- Holds a gearmotor in line behind the end cap of a small pressure hull, round the shaft coupling. Torque 3 N m; no thrust.
- Datum: the cap's inner floor.
- Cap: centring recess 30 mm across and 1.5 mm deep, four M3 threads at 18 mm radius on the diagonals. Connectors stand in the floor beyond 22 mm radius.
- Inside the recess, at 10.5 mm radius: below the axis a 3 mm switch stem that ends level with the floor, above it a 3.1 mm vent. The stem's three thin leads and the vent's air must get out into the hull.
- Motor: face at 29 mm, pilot 12 mm across and 1.5 mm long, three M3 threads at 8.5 mm radius.
- The coupling is 14 mm across and ends at 22.2 mm.
- With the motor already in place, a 2.5 mm pin is pressed vertically through coupling and shaft at 17 mm. Punch and anvil must reach it.
- Dry inside the hull. Five needed yearly.

Motor and screw must share an axis, so I turn both centring faces on one piece of 6061-T6: a 29.96 mm pilot for the cap and a 12 mm recess for the motor.

The flange is 43 mm across, which stays 0.5 mm inside the connectors, and 3 mm thick. The body is 29.6 mm outside, so the cap's screw heads just pass beside it. Its 25 mm bore leaves a 2.3 mm wall, plenty for 3 N m, and is wide enough for the motor's three screws to go in from the front. Their heads end 0.8 mm behind the coupling. The bore also clears the switch stem, by 0.5 mm.

Two 10 mm windows, above and below, let punch and anvil reach the pin. Afterwards the stem's leads go out through the lower one, and the vent's air through both. They are drilled in a jig with the screw holes. The piece stays dry, so its surface is left bare.

The part in build123d (millimetres):

```python
"""Lantern. x runs from the pilot's front end toward the motor, so the cap's inner floor is at x = 1.4; z is up."""

import math
from build123d import *

DIAGONALS = (45, 135, 225, 315)
CAP_X = 240
CAP_PLATE = 10
CAP_FLOOR = CAP_X + CAP_PLATE
SHAFT_PIN_X = 267
GEARMOTOR_X = 279
GEARMOTOR_BOLT_R = 8.5
LANTERN_X, LANTERN_BOLT_R = CAP_FLOOR - 1.4, 18
LANTERN_L = GEARMOTOR_X - LANTERN_X
AFT = (1, 0, 0)
FORE = (-1, 0, 0)


def polar(r, angle):
    return r * math.cos(math.radians(angle)), r * math.sin(math.radians(angle))


def facing(at, way):
    """A place whose z points along way."""
    return Plane(at, x_dir=(0, 1, 0) if abs(way[0]) > 0.9 else AFT, z_dir=way).location


def radial(x, r, angle):
    return facing((x, *polar(r, angle)), (0, *polar(1, angle)))


def axial(x, r, angle, way):
    return facing((x, *polar(r, angle)), way)


def half_section(outside, inside=()):
    """The sketch of a turned piece. Points are (x, r); a third number is the radius of the arc that leads there."""
    inside = inside or [(outside[0][0], 0), (outside[-1][0], 0)]
    edges = [Edge.make_line(outside[k][:2], inside[k][:2]) for k in (0, -1)]
    with BuildSketch() as sketch:
        with BuildLine():
            add(edges)
            for points in (outside, inside):
                for a, b in zip(points, points[1:]):
                    RadiusArc(a[:2], b[:2], b[2]) if len(b) > 2 else Line(a[:2], b)
        make_face()
    return sketch.sketch


def drilled(place, d, depth, **more):
    """A hole that enters at place, against its z."""
    return dict(at=[round(v, 4) for v in place.position], along=[round(-v, 6) for v in Plane(place).z_dir], d=d, depth=depth, **more)


def bores(holes):
    """The cutters of a list of holes, each with its drill point, thread, reamed size and countersink."""
    cutters, lift = [], 0.2
    for hole in holes:
        plane, r, depth = Plane(hole["at"], z_dir=hole["along"]), hole.get("ream", hole["d"]) / 2, hole["depth"]
        wall = [(r, -lift)]
        if "tap" in hole:
            wall = [(hole["tap"] / 2, -lift), (hole["tap"] / 2, hole["tap_depth"]), (r, hole["tap_depth"])]
        if "countersink" in hole:
            wall = [(hole["countersink"] / 2 + lift, -lift), (r, hole["countersink"] / 2 - r)]
        outline = [(0, -lift), *wall, (r, depth), (0, depth + 0.3 * hole["d"])]
        cutters.append(plane * Solid.revolve(Face(Wire.make_polygon([(u, 0, v) for u, v in outline])), 360, Axis.Z))
    return cutters


def cut(*shapes):
    for shape in shapes:
        add(shape, mode=Mode.SUBTRACT)


LANTERN_OUTSIDE = [(0, 14.7), (0.3, 14.98), (1.4, 14.98), (1.4, 21.5), (4.4, 21.5), (4.4, 14.8), (LANTERN_L - 0.5, 14.8), (LANTERN_L, 14.3)]
LANTERN_INSIDE = [(0, 12.5), (LANTERN_L - 3, 12.5), (LANTERN_L - 3, 3.5), (LANTERN_L - 1.6, 3.5), (LANTERN_L - 1.6, 6), (LANTERN_L - 0.3, 6), (LANTERN_L, 6.3)]
GEARMOTOR_BOLT_ANGLES = (30, 150, 270)
LANTERN_HOLES = ([drilled(axial(1.4, LANTERN_BOLT_R, a, FORE), 3.4, 3.5) for a in DIAGONALS]
                 + [drilled(axial(LANTERN_L, GEARMOTOR_BOLT_R, a, AFT), 3.4, 3.5) for a in GEARMOTOR_BOLT_ANGLES]
                 + [drilled(radial(SHAFT_PIN_X - LANTERN_X - 1, 14.8, a), 10, 4) for a in (90, 270)])  # for the shaft pin's punch and anvil

with BuildPart() as lantern:
    revolve(half_section(LANTERN_OUTSIDE, LANTERN_INSIDE), Axis.X)
    cut(bores(LANTERN_HOLES))

result = lantern.part
```
